At the elbow end of a robot's upper arm, an opening gives access to the joint's screws and to a cable. Design its cover. Datum: the joint's axis, in the arm's widest plane; Z outward, +X toward the arm's rounded end.

The cover continues the arm's white surface: end radius 38.2 mm, outer face at z = 20, edge rounded by 17 mm, sides leaning 1.1°. The arm's rim lies at z = 6 for x above 0, then rises through (-18, 8) and (-35, 14.5) and runs out at the outer face. A 3 mm foam strip on the rim is to be squeezed to 2 mm.

Three standoffs with M2.5 threads end at z = 10, on a 51 mm circle at 0°, 120° and 240°. The cable bends up to z = 13. Expect bumps, dust and splashes indoors. One per arm, 400 arms a year.

This is a shallow shell, open on one side, that has to match a curved surface. I mould it in white PC-ABS, so the colour is in the material.

The wall is 2 mm. Its inside lies at z = 18, which leaves 5 mm over the cable. The edge keeps 2 mm from the arm's rim all the way, measured square to it, so the foam is squeezed by a third. The rim's line merely shifted up and a little inward would leave a gap of about 2.4 mm where it climbs to the outer face, and squeeze the foam there by only a fifth.

Three bosses reach down to the standoffs and stop the cover at the right height. The screw heads sit on 1.6 mm floors at z = 11.6, at the bottom of 5.3 mm wells. They lie well below the surface and catch on nothing.

The cover begins within the arm's rounded edge, so its sides lean by 17° or more; the wells lean by 1°. The part leaves the mould along Z. The screws and the foam locate it; there are no ribs into the arm.

CAD program (FreeCAD, mm):

```python
"""Small arm cap. The origin lies at the arm's other joint: the brief's datum is at X = 380, with the same directions."""

import math
import FreeCAD as App
import Part
from FreeCAD import Vector

UPPER_ARM = 380
CLEARANCE = {2: 2.4, 2.5: 2.9, 3: 3.4, 4: 4.5, 5: 5.5}
OUTPUT = (37, 3, 8)  # screws that hold the next link: circle, thread, count
CAP_WALL, CAP_GAP, CAP_FLOOR, CAP_DRAFT = 2, 2, 1.6, 1
CAST_DRAFT = 1.1  # the arm's sides lean by this much
ARM_OUTER = (20, 17)
ARM_ENDS = ((0, 42.2), (UPPER_ARM, 38.2))  # place along the arm, radius of the beam
ARM_CAP = ((50, 6), (0, 6), (-18, 8), (-35, 14.5), (-48, 28))  # the edge of the cap over each output's screws
ARM_POSTS = (14, 2.5, 10)  # for the cap's screws: their circle is so much wider than the output's; thread, height


def polar(radius, angle):
    return radius * math.cos(math.radians(angle)), radius * math.sin(math.radians(angle))


def ring_of(circle, count, first=0.0):
    return [polar(circle / 2, first + 360 * k / count) for k in range(count)]


def spline(points, start, finish):
    curve = Part.BSplineCurve()
    curve.interpolate(Points=points, InitialTangent=start, FinalTangent=finish)
    return curve.toShape()


def cap_space(edge, place, lift=0.0):
    """All that lies on the cap's side of its edge, or of a line that keeps so far from it, measured square to it."""
    corners = [Vector(x, 0, z) for x, z in edge]
    rim = spline(corners[1:], Vector(-1, 0, 0), corners[-1] - corners[-2])
    points = []  # along the climbing edge
    for k in range(13):
        at = rim.getParameterByLength(rim.Length * k / 12)
        p, way = rim.valueAt(at), rim.tangentAt(at)
        points.append(Vector(p.x + lift * way.z, 0, p.z - lift * way.x))
    start = corners[0] + Vector(0, 0, lift)
    profile = Part.Wire([
        Part.makeLine(start, points[0]),
        spline(points, Vector(-1, 0, 0), rim.tangentAt(rim.LastParameter)),
        Part.makeLine(points[-1], Vector(points[-1].x, 0, 60)),
        Part.makeLine(Vector(points[-1].x, 0, 60), Vector(start.x, 0, 60)),
        Part.makeLine(Vector(start.x, 0, 60), start),
    ])
    face = Part.Face(profile)
    space = face.extrude(Vector(0, -55, 0)).fuse(face.extrude(Vector(0, 55, 0))).removeSplitter()
    return space.translated(Vector(place, 0, 0))


def cap_bosses(places, thread):
    """For each screw its boss, and the well and hole in it."""
    height = 30
    well, grow = thread + 0.15, height * math.tan(math.radians(CAP_DRAFT))
    bosses, holes = [], []
    for p in places:
        bosses.append(Part.makeCone(well + 1.2, well + 1.2 + grow, height, p))
        holes.append(Part.makeCone(CLEARANCE[thread] / 2 - 0.05, CLEARANCE[thread] / 2, CAP_FLOOR + 0.5, p - Vector(0, 0, 0.5)))
        holes.append(Part.makeCone(well, well + grow, height + 1 - CAP_FLOOR, p + Vector(0, 0, CAP_FLOOR)))
    return bosses, holes


def cap(skin, space, places, thread):
    bosses, holes = cap_bosses(places, thread)
    room = skin(CAP_WALL)
    for boss in bosses:
        room = room.cut(boss)
    part = skin().common(space).cut(room)
    for hole in holes:
        part = part.cut(hole)
    return part


def arm_outline(wall=0.0, z=0.0):
    (x0, r0), (x1, r1) = ARM_ENDS
    lean = math.degrees(math.asin((r0 - r1) / (x1 - x0)))
    a, b, c, d = (Vector(x, 0, z) + Vector(*polar(r - wall, side * (90 - lean)), 0)
                  for x, r, side in ((x0, r0, 1), (x0, r0, -1), (x1, r1, -1), (x1, r1, 1)))
    return Part.Wire([
        Part.Arc(a, Vector(x0 - r0 + wall, 0, z), b).toShape(),
        Part.makeLine(b, c),
        Part.Arc(c, Vector(x1 + r1 - wall, 0, z), d).toShape(),
        Part.makeLine(d, a),
    ])


def arm_skin(wall=0.0):
    """The outward half of the beam, or with a wall the room in it."""
    depth, edge = ARM_OUTER[0] - wall, ARM_OUTER[1] - wall
    inset = depth * math.tan(math.radians(CAST_DRAFT))
    slab = Part.makeLoft([arm_outline(wall), arm_outline(wall + inset, depth)], True, True)
    return slab.makeFillet(edge, [e for e in slab.Edges if e.BoundBox.ZMin > depth - 0.1])


def arm_posts(end):
    return [Vector(end[0] + x, y, ARM_POSTS[2]) for x, y in ring_of(OUTPUT[0] + ARM_POSTS[0], 3)]


end = ARM_ENDS[1]

result = cap(arm_skin, cap_space(ARM_CAP, end[0], CAP_GAP), arm_posts(end), ARM_POSTS[1])
Part.show(result)
```
